This chamber of an oil-free vane vacuum pump has a 120 mm bore, 188 mm long, and holds 100 mbar while 0.08 m³/s of air under a hood carries off 2.2 kW (estimated wall 155 °C, dusty room 40 °C). From the bore's axis and drive end, an iron rotor with 0.21 mm end play turns 9 mm off centre, 45° down toward the filters; each cover takes six M8 screws and two 6 mm dowels on 138 mm; the filter housing bolts (seven M8) to a face 77.8 mm forward, with 32 mm inlets 69 and 141 along, 8 up, and 36 x 15 mm outlets 75 and 135 along, 70 down. The hood's wall, 139 to 140 mm back, takes two M5 screws; two M8 feet sit 141 along, 137 down, 59 to either side; an M10 eye, 44 along, 15 forward, 120 up, pulls 2,150 N; 3,000 a year.

Heat is the hard demand, since no oil carries it away. The chamber is iron because its rotor is: heated by 115 K, an aluminium one would outgrow the rotor by 188 x 12e-6 x 115 = 0.26 mm, more than the whole end play.

Sand casting gives the eleven fins. They lie level, 16 mm apart and along the pattern's pull, and reach 135 mm from the axis, just short of the hood. Draft thins them to 4.3 mm at the tips. One baffle above the fins and a web over the feet keep air from slipping past them.

The barrel's wall is 9 mm. At both ends it thickens to 155 mm across for 24 mm, because the M8 holes lie on the barrel's outer surface and go 20 mm deep with their drilling. Inlets and outlets come in pairs, and the web between two openings carries the vanes' tips at mid-length. The outlets miss their width: draft leaves them 33.3 mm wide at the port face, not 36, so their cores must start 39 mm wide instead of 36. The bore is honed, and the port face is milled flat for its gasket.

The part in CadQuery (millimetres):

```python
"""Cylinder. Z runs along the bore's axis, with the drive end at Z = -11; X points back, away from the filters, and Y up.

Places named x, y, z are the pump's: x along the shaft, y back, z up; on_cylinder turns them into the part's.
"""

from math import cos, hypot, radians, sin, tan
import cadquery as cq

DRAFT = 1
GASKET_GAP = 1.6
TIGHT = 0.015
PITCH = {4: 0.7, 5: 0.8, 6: 1, 8: 1.25, 10: 1.5, 12: 1.75}
AXIS_Y, AXIS_Z = 15, 146
BORE, OFFSET = 120, 9
OFFSET_ANGLE = 45  # the rotor seals low on the filter side, between outlet and inlet
BORE_Y, BORE_Z = AXIS_Y + OFFSET * cos(radians(OFFSET_ANGLE)), AXIS_Z + OFFSET * sin(radians(OFFSET_ANGLE))
CYL_FROM, CYL_TO = -11, 177
BARREL_D, FLANGE_D, FLANGE_L = 138, 155, 24
BOLT_CIRCLE = 138
DOWEL_D = 6
DOWEL_L = 20
DOWEL_HOLE = DOWEL_D - TIGHT
FIN_ROWS = range(-4, 7)  # from the bore's axis up
FIN_PITCH, FIN_ROOT, FIN_REACH, FIN_X, SPINE = 16, 9, 135, (22, 172), 12
TOP_BAFFLE_X, TOP_BAFFLE_Z, LOW_BAFFLE_X, LOW_BAFFLE_Z, BAFFLE_REACH = (29, 38), (271, 255), (134.5, 145.5), (24, 90), 131
INLETS_X, INLET_Z = [(40, 76), (112, 148)], (142, 206)
OUTLETS_X, OUTLET_Z, OUTLET_EDGE, OUTLET_REACH = [(46, 82), (106, 142)], (75, 90), 101, 45
PORT_X, PORT_Z = 10, (68, 214)
PORT_SCREWS = [(24, 80), (163, 80), (24, 132), (95, 132), (163, 132), (95, 200), (163, 200)]
EYE = (33, 6, 272)
HOOD_POSTS, HOOD_REST = (40, 135), 275.2
FOOT_H = 15
FOOT_BAR = 16
FRONT_FEET = [(130, -38), (130, 80)]
HALF_W = 165
BACK_Y = -58
PORT_Y = BACK_Y + GASKET_GAP
HOOD_WALL = 3
HOOD_DRAFT = 0.5
HOOD_GAP = 1  # to the castings round it


def slope(angle):
    return tan(radians(angle))


def ring_of(d, count, start=0):
    """Points on a circle."""
    angles = [radians(start + 360 * k / count) for k in range(count)]
    return [(d / 2 * cos(a), d / 2 * sin(a)) for a in angles]


def facing(point, way):
    return cq.Plane(origin=point, normal=way)


def level(points, z, way=1):
    """Places at height z that look up, or down."""
    return [facing((*p, z), (0, 0, way)) for p in points]


def drill(body, places, d, depth):
    for place in places:
        body = body.cut(cq.Workplane(place).circle(d / 2).extrude(-depth))
    return body


def tap(body, places, m, depth):
    """A blind thread, drilled three pitches deeper."""
    body = drill(body, places, m, depth)
    return drill(body, places, tap_drill(m), depth + 3 * PITCH[m])


def tap_drill(m):
    return round(m - PITCH[m] + 0.01, 1)


def turned(*profile):
    """A half section (radius, z), revolved about Z."""
    return cq.Workplane("XZ").polyline(profile).close().revolve(360, (0, 0, 0), (0, 1, 0))


def on_cylinder(x, y, z):
    return y - BORE_Y, z - BORE_Z, x


def sideways(xs, zs, reach, r=3):
    """A pad of the cylinder, drawn from its parting plane."""
    centre = (0, sum(zs) / 2 - BORE_Z, sum(xs) / 2)
    root = cq.Plane(origin=centre, xDir=(0, 1, 0), normal=(1 if reach > 0 else -1, 0, 0))
    return (
        cq.Workplane(root)
        .sketch()
        .rect(zs[1] - zs[0], xs[1] - xs[0])
        .vertices()
        .fillet(r)
        .finalize()
        .extrude(abs(reach), taper=DRAFT)
    )


def hood_side(x):
    """y of the cylinder hood's far side."""
    return HALF_W - (x - HOOD_GAP) * slope(HOOD_DRAFT)


CYLINDER_SCREWS, CYLINDER_DOWELS = ring_of(BOLT_CIRCLE, 6, OFFSET_ANGLE), ring_of(BOLT_CIRCLE, 2, OFFSET_ANGLE + 90)
POST_ENDS = [(x, hood_side(x) - HOOD_WALL - 0.03, BORE_Z) for x in HOOD_POSTS]


def cylinder_ports(reach):
    """Inlets and outlets, cored from the port face into the bore; the draft narrows an outlet to the height of the housing's."""
    low, high = OUTLET_Z[0] - 1.5, OUTLET_Z[1] + 1.5
    return ([sideways(xs, INLET_Z, -reach, 6) for xs in INLETS_X] + [sideways(xs, (low, high), -reach, 6) for xs in OUTLETS_X]
            + [sideways(xs, (low, OUTLET_EDGE), -OUTLET_REACH, 6) for xs in OUTLETS_X])


def between(xs):
    """All that lies between two ends with draft."""
    (first, last), lean = xs, HALF_W * slope(DRAFT)
    return (
        cq.Workplane("XZ")
        .polyline([(0, first), (HALF_W, first + lean), (HALF_W, last - lean), (0, last), (-HALF_W, last - lean), (-HALF_W, first + lean)])
        .close()
        .extrude(HALF_W, both=True)
    )


def cylinder_fins():
    """They lie along the pull: nine on the barrel's far side, and two above it on a spine."""
    barrel, heights = BARREL_D / 2, [row * FIN_PITCH for row in FIN_ROWS]
    length = FIN_X[1] - FIN_X[0]
    root, tip = FIN_ROOT / 2, FIN_ROOT / 2 - FIN_REACH * slope(DRAFT)
    fins = cq.Workplane("XY", origin=(0, 0, FIN_X[0])).circle(barrel).extrude(length)
    fins = fins.union(cq.Workplane("XY", origin=(0, 0, FIN_X[0])).rect(SPINE, heights[-1], centered=False).extrude(length))
    for height in heights:
        fins = fins.union(
            cq.Workplane("XY", origin=(0, height, FIN_X[0]))
            .polyline([(0, -root), (FIN_REACH, -tip), (FIN_REACH, tip), (0, root)])
            .close()
            .extrude(length)
        )
    fins = (
        fins.edges("|Z")
        .filter(lambda e: abs(hypot(e.Center().x, e.Center().y) - barrel) < 0.01 or abs(e.Center().x - SPINE) < 0.01)
        .fillet(2.5)
        .intersect(between(FIN_X))
    )
    baffle = (  # keeps the air from passing over the fins
        cq.Workplane("XY", origin=(0, 0, TOP_BAFFLE_X[0]))
        .polyline([(0, heights[-1]), (BAFFLE_REACH, heights[-1]), (BAFFLE_REACH, TOP_BAFFLE_Z[1] - BORE_Z), (0, TOP_BAFFLE_Z[0] - BORE_Z)])
        .close()
        .extrude(TOP_BAFFLE_X[1] - TOP_BAFFLE_X[0])
        .intersect(between(TOP_BAFFLE_X))
    )
    return [fins, baffle]


def cylinder_casting(stock=3):
    """Solid."""
    barrel, flange = BARREL_D / 2, FLANGE_D / 2
    first, last = CYL_FROM - stock - 1.5, CYL_TO + stock + 1.5
    foot_x = FRONT_FEET[0][0]
    casting = turned((0, first), (flange, first), (flange, CYL_FROM + FLANGE_L), (barrel, CYL_FROM + FLANGE_L + 8),
                     (barrel, CYL_TO - FLANGE_L - 8), (flange, CYL_TO - FLANGE_L), (flange, last), (0, last))
    casting = casting.intersect(between((first, last)))
    for part in cylinder_fins():
        casting = casting.union(part)
    for reach in (PORT_Y - BORE_Y - stock, 8):
        casting = casting.union(sideways((PORT_X, last), (PORT_Z[0] - 1.5, PORT_Z[1] + 1.5), reach, 8))
    casting = casting.union(sideways((EYE[0] - 14, EYE[0] + 14), (PORT_Z[1] - 8, HOOD_REST + stock), EYE[1] - BORE_Y - 32))  # takes the eye, and bears the hood when one leans on it
    for reach in (-75, 75):
        casting = casting.union(sideways((foot_x - 17, foot_x + 17), (FOOT_H - stock, FOOT_H + FOOT_BAR), reach))
    for reach in (-75, BAFFLE_REACH):  # the foot's web keeps the air from passing under the fins
        casting = casting.union(sideways(LOW_BAFFLE_X, LOW_BAFFLE_Z, reach))
    for x, y, _ in POST_ENDS:
        post = cq.Solid.makeCone(7.5, 6, y - BORE_Y - barrel + 6 + stock, cq.Vector(barrel - 6, 0, x), cq.Vector(1, 0, 0))
        casting = casting.union(cq.Workplane(obj=post))
    return casting


cylinder = cylinder_casting()
for port in cylinder_ports(90):
    cylinder = cylinder.cut(port)
low, high = on_cylinder(CYL_FROM, PORT_Y, FOOT_H), on_cylinder(CYL_TO, HALF_W, HOOD_REST)
cylinder = cylinder.intersect(
    cq.Workplane("XY").box(*(b - a for a, b in zip(low, high)), centered=False).translate(low)
)
cylinder = drill(cylinder, level([(0, 0)], CYL_TO), BORE, CYL_TO - CYL_FROM)
for z, way in ((CYL_FROM, -1), (CYL_TO, 1)):
    cylinder = tap(cylinder, level(CYLINDER_SCREWS, z, way), 8, 16)
    cylinder = drill(cylinder, level(CYLINDER_DOWELS, z, way), DOWEL_HOLE, DOWEL_L / 2 + 2)
cylinder = tap(cylinder, [facing(on_cylinder(x, PORT_Y, z), (-1, 0, 0)) for x, z in PORT_SCREWS], 8, 13)
cylinder = cylinder.cut(
    cq.Workplane("XY").box(32, 5, 40, centered=(True, False, True)).translate(on_cylinder(*EYE))
)
cylinder = tap(cylinder, [facing(on_cylinder(*EYE), (0, 1, 0))], 10, 20)
cylinder = drill(cylinder, [facing(on_cylinder(x, y, FOOT_H), (0, -1, 0)) for x, y in FRONT_FEET], 8, FOOT_BAR + 1)
cylinder = drill(cylinder, [facing(on_cylinder(x, y + 10, z), (1, 0, 0)) for x, y, z in POST_ENDS], 20, 10)
cylinder = tap(cylinder, [facing(on_cylinder(*end), (1, 0, 0)) for end in POST_ENDS], 5, 12)

result = cylinder
```
